Two of these hold a fan tray to an adapter at the far end of its bay, each turned by a head at the front (3.9 mm bore, 6 mm deep) with up to 0.9 Nm; 20,000 are needed a year, for air at up to 60 °C. Measured forward from the adapter's face, which has an M3 x 0.5 nut, the screw passes a 1 mm wall and a 1.2 mm bracket arm with a 3.5 mm hole, clamps a sleeve of 3.1 mm bore that ends at 8.2 mm, then passes a second arm with a 4.4 mm hole from 23.8 to 25 mm, and a 4.4 mm bush whose front is at 379.5 mm. Undone, it must be pushed 5 mm forward by a spring of 4.8 mm inside diameter and stopped by the second arm, and tightened, its head must stay clear of the bush.

0.9 Nm on M3 gives about 1,500 N. On the thread's 2.39 mm core that is 335 MPa of tension, and with the whole torque added about 670 MPa, so I take 42CrMo4 bar, bought quenched and tempered, and zinc plate it.

The rod is 4 mm, the bar's own size, over nearly its whole 392 mm; only the ends are turned, each held close to the cut. At the rear it steps down to 3 mm, and the shoulder clamps the sleeve. An undercut, 2.6 mm in diameter and 0.6 mm wide, lets the whole shoulder bear.

Tightened, the tip stands 5.5 mm into the adapter and the head stays 1 mm off the bush. A groove of 3.2 mm takes a standard E-clip, which the spring pushes against the second arm. The last 6 mm at the front is knurled and pressed into the head; it carries torque and no clamp load.

The part in CadQuery (millimetres):

```python
"""Thumb screw. z = 0 is the back of the head; the shoulder clamps sleeve, bracket and rear wall to the adapter."""

import cadquery as cq

FRONT = -27.5
REAR = 350
PAN_T = 1
ROD_D = 4
ROD_CHAMFER = 0.5
KNOB_GAP = 6
SCREW_D = 3
STROKE = 5
SLEEVE_L = 6
UNDERCUT_D, UNDERCUT_W = 2.6, 0.6  # lets the whole shoulder bear on the sleeve
HEAD_SEAT = 6  # the rod's knurled end is pressed this far into the head
BUSH_H = 2
BRACKET_L = 24
BRACKET_T = 1.2
GROOVE_D = 3.2
GROOVE_W = 0.65
WALL = REAR - PAN_T
KNOB_Y = FRONT - BUSH_H - KNOB_GAP
SLEEVE_Y = WALL - BRACKET_T
CLIP_Y = WALL - BRACKET_L + BRACKET_T
ROD_L, SHOULDER_Z, GROOVE_Z = REAR + 0.5 - KNOB_Y, SLEEVE_Y - SLEEVE_L - STROKE - KNOB_Y, CLIP_Y - KNOB_Y

r, tip, c, groove, neck = ROD_D / 2, SCREW_D / 2, ROD_CHAMFER, GROOVE_D / 2, UNDERCUT_D / 2

result = (
    cq.Workplane("XZ")
    .polyline([
        (0, -HEAD_SEAT), (r - c, -HEAD_SEAT), (r, c - HEAD_SEAT),
        (r, GROOVE_Z), (groove, GROOVE_Z), (groove, GROOVE_Z + GROOVE_W), (r, GROOVE_Z + GROOVE_W),
        (r, SHOULDER_Z), (neck, SHOULDER_Z), (neck, SHOULDER_Z + UNDERCUT_W), (tip, SHOULDER_Z + UNDERCUT_W),
        (tip, ROD_L - c), (tip - c, ROD_L), (0, ROD_L),
    ])
    .close()
    .revolve(360, (0, 0, 0), (0, 1, 0))
)
```
